Heights here are from the rear end of a steel sleeve, 23.6 mm in diameter, on a starter drive. A collar slides on the sleeve and needs a stop at the rear, one per drive, 50,000 a year.
- The sleeve has a round-bottomed groove, 1.5 mm wide, centred at 1.8; its bottom is 22.2 mm in diameter.
- The collar's tube, 23.8 mm bore and 25.8 mm outside, must come to rest at 2.5.
- A spring holds the collar there with 40 N; the fork pulls with up to 100 N.
- The stop goes on last, over the sleeve's rear end, inside a recess about 30 mm wide.
- It must not climb out under thrust.

A ring of round spring wire fits the round groove and snaps in without other parts. At 1.4 mm the wire has 0.1 mm of play in the groove, and its front stands at 1.8 + 0.7 = 2.5 mm, where the tube has to stop. Its middle line is 23.6 mm across, the sleeve's own diameter, so exactly half the wire is sunk. The tube touches it just outside that line and presses it inward, not out.

To pass over the sleeve, the ring's mean radius must grow from 11.8 to 12.5 mm. Spread evenly, that strains the wire by 0.7 × (1/11.8 − 1/12.5) = 0.33 %, against about 0.7 % that it bears. Pulling it open by its ends would strain the far side much more, so it goes on over a cone.

The ring is coiled and cut with a 20° gap, about 4 mm, and blackened.

The part in CadQuery (millimetres):

```python
"""Stop ring. Its middle is at z = 0 here, which is height 1.8 on the sleeve."""

import cadquery as cq

SLEEVE_D = 23.6
RING_WIRE = 1.4
RING_GAP = 20
RING_R = SLEEVE_D / 2

stop_ring = (
    cq.Workplane("XZ")
    .moveTo(RING_R, 0)
    .circle(RING_WIRE / 2)
    .revolve(360 - RING_GAP, (0, 0, 0), (0, 1, 0))
)

result = stop_ring
```
